Turns one front leg of a robotic mower, while the leg's pin slides 15 mm up and down through it. Datum: the pin's axis, and the top of the fixed pilot that the gear rests on; z up, mm.
- Pilot: bore 26, with a bush in it up to -4
- Pin: 20 across, two flats 17 apart, which face ahead and back with the wheel straight, and begin at -4 with the leg up
- Ring magnet on the pin, 30 × 4: comes down to 2.5 and must land on the gear
- Pinion: 16 teeth, module 1.25, 20°, 40 from the axis, from 2.5 to 12.5; the leg must turn at a third of its speed
- Position magnet, 8 × 4: at 22 radius, straight ahead with the wheel straight, lower face at 1.5
- Fixed stop posts: 6 across, at 22 radius, ±120° from straight ahead, tops at 5; travel ±90°
- Pegs above at 11.1 keep the gear down
- 2.2 N m rated, 3.5 N m peak; dry, greased
- 40,000 a year

A third of the speed from 16 teeth means 48 teeth, which also suits the 40 mm centre distance. At 3.5 N m the tooth force is 3.5 / 0.03 = 117 N. On teeth 7.5 mm wide that gives 117 / (7.5 × 1.25 × 0.4) = 31 MPa, within reach of PA6-GF30. Moulding gives teeth, hub and seats in one shot, with no gear cutting.

The hub has a 25.7 mm spigot that turns in the pilot's bore, with 0.15 mm of play a side. The hole with two flats is 6 mm long and has 0.2 mm of play, or 0.1 mm a side, so it is the pin that centres the gear, and the spigot only limits its shift. A shift of 0.15 mm toward the pinion takes 2 × 0.15 × tan 20° = 0.11 mm of the 0.2 mm of backlash, so the teeth still run free. The pin slides freely while no steering torque presses on its flats.

A dish in the top takes the ring magnet. Its floor is the leg's lower stop.

The web is 3 mm, with the underside hollowed inside the toothed rim. A 12 mm boss at 22 mm radius holds the position magnet. The same boss meets the posts about 6° beyond the travel, so no separate stop is needed.

CAD program (FreeCAD, mm):

```python
"""Steering gear. Dished for the ring magnet; the kingpin's flats slide through its hub.

On the pin's axis, x straight ahead; z = 0 is the underside of the teeth, 3 above the pilot's top.
Heights such as PILOT_TOP and GEAR_Z are over the lawn.
"""

import math
import FreeCAD as App
import Part
from FreeCAD import Vector

DRAFT, RIB_DRAFT = 1, 0.5
SHELL_WALL = 3
TRIM_WALL = 2.5
MAGNET_D, MAGNET_H = 8, 4  # south pole toward its sensor, which is on within 8 and off beyond 11.2
BOND = 0.2
FRONT_R = 72
WHEEL_DROP = 15
FORK_BOSS_TOP = 98
KINGPIN_D = 20
KINGPIN_FLATS = 17
SHOULDER_Z = FRONT_R + FORK_BOSS_TOP
BUSH_D = 26
BUSH_FLANGE = (32, 3)
BUSH_L = 12
KING_SEAL_W = 4
CARRIER_FOOT = SHOULDER_Z + BUSH_FLANGE[1]
FLATS_Z = CARRIER_FOOT + BUSH_L + KING_SEAL_W + WHEEL_DROP + 0.5
PILOT_TOP = 208.5
GEAR_SEAT_Z = 211
RING_MAGNET = (16, 30, 4)
MODULE = 1.25
GEAR_TEETH = 48
BACKLASH = 0.2
GEAR_Z = 211.5
GEAR_W = 7.5
GEAR_MAGNET_R = 22
GEAR_MAGNET_Z = -1.5


def oblong(length, width, z):
    x, y = length / 2, width / 2
    return Part.makePolygon([Vector(-x, -y, z), Vector(x, -y, z), Vector(x, y, z), Vector(-x, y, z), Vector(-x, -y, z)])


def polar(radius, angle):
    return Vector(radius * math.cos(math.radians(angle)), radius * math.sin(math.radians(angle)), 0)


def slope(angle):
    return math.tan(math.radians(angle))


def cone(d, z0, z1, draft, x=0):
    """A round of diameter d at z0, narrowing by the draft to z1."""
    height = abs(z1 - z0)
    return Part.makeCone(d / 2, d / 2 - height * slope(draft), height, Vector(x, 0, z0), Vector(0, 0, z1 - z0))


def turned(section):
    """A section (radius, z) revolved about z."""
    points = [Vector(r, 0, z) for r, z in section]
    return Part.Face(Part.makePolygon(points + points[:1])).revolve(Vector(0, 0, 0), Vector(0, 0, 1), 360)


def two_flats(d, flats, z0, z1, draft):
    narrowing = 2 * abs(z1 - z0) * slope(draft)
    prism = Part.makeLoft([oblong(flats, 2 * d, z0), oblong(flats - narrowing, 2 * d - narrowing, z1)], True, True)
    return cone(d, z0, z1, draft).common(prism)


def gear_outline(teeth):
    """Involute teeth of 20 degrees."""
    pitch = MODULE * teeth / 2
    base, root, tip = pitch * math.cos(math.radians(20)), pitch - 1.25 * MODULE, pitch + MODULE

    def involute(r):
        return math.degrees(math.tan(math.acos(base / r)) - math.acos(base / r))

    def half(r):
        return 90 / teeth - math.degrees(BACKLASH / 4 / pitch) + involute(pitch) - involute(max(r, base))

    def flank(points):
        curve = Part.BSplineCurve()
        curve.interpolate(points)
        return curve.toShape()

    radii = [root + (tip - root) * k / 5 for k in range(6)]
    edges = []
    for k in range(teeth):
        mid = 360 * k / teeth
        edges.append(flank([polar(r, mid - half(r)) for r in radii]))
        edges.append(Part.LineSegment(polar(tip, mid - half(tip)), polar(tip, mid + half(tip))).toShape())
        edges.append(flank([polar(r, mid + half(r)) for r in radii[::-1]]))
        edges.append(Part.LineSegment(polar(root, mid + half(root)), polar(root, mid + 360 / teeth - half(root))).toShape())
    return Part.Face(Part.Wire(edges))


GEAR_WELL_D = RING_MAGNET[1] + 1

foot, floor, seat, rim = FLATS_Z + 0.5 - GEAR_Z, PILOT_TOP - GEAR_Z, GEAR_SEAT_Z - GEAR_Z, MODULE * GEAR_TEETH / 2 - 4.5

gear = gear_outline(GEAR_TEETH).extrude(Vector(0, 0, GEAR_W))
gear = gear.cut(cone(2 * rim, 0, GEAR_W - SHELL_WALL, DRAFT))
gear = gear.fuse(cone(GEAR_WELL_D + 2 * TRIM_WALL, floor, GEAR_W - 1, -DRAFT)).removeSplitter()
gear = gear.fuse(cone(BUSH_D - 0.3, floor, foot, RIB_DRAFT)).removeSplitter()

gear = gear.fuse(cone(MAGNET_D + 4, GEAR_W - 1, GEAR_MAGNET_Z, RIB_DRAFT, GEAR_MAGNET_R)).removeSplitter()
magnet_r, magnet_top, lead = (MAGNET_D + BOND) / 2, GEAR_MAGNET_Z + MAGNET_H, 0.3
pocket = turned([
    (0, GEAR_MAGNET_Z),
    (0, magnet_top),
    (magnet_r, magnet_top),
    (magnet_r, GEAR_MAGNET_Z + lead),
    (magnet_r + lead, GEAR_MAGNET_Z),
])
gear = gear.cut(pocket.translated(Vector(GEAR_MAGNET_R, 0, 0)))

gear = gear.cut(cone(GEAR_WELL_D, seat, GEAR_W, -DRAFT))
gear = gear.cut(two_flats(KINGPIN_D + 0.2, KINGPIN_FLATS + 0.2, foot, seat, -RIB_DRAFT))

result = gear.removeSplitter()
Part.show(result)
```
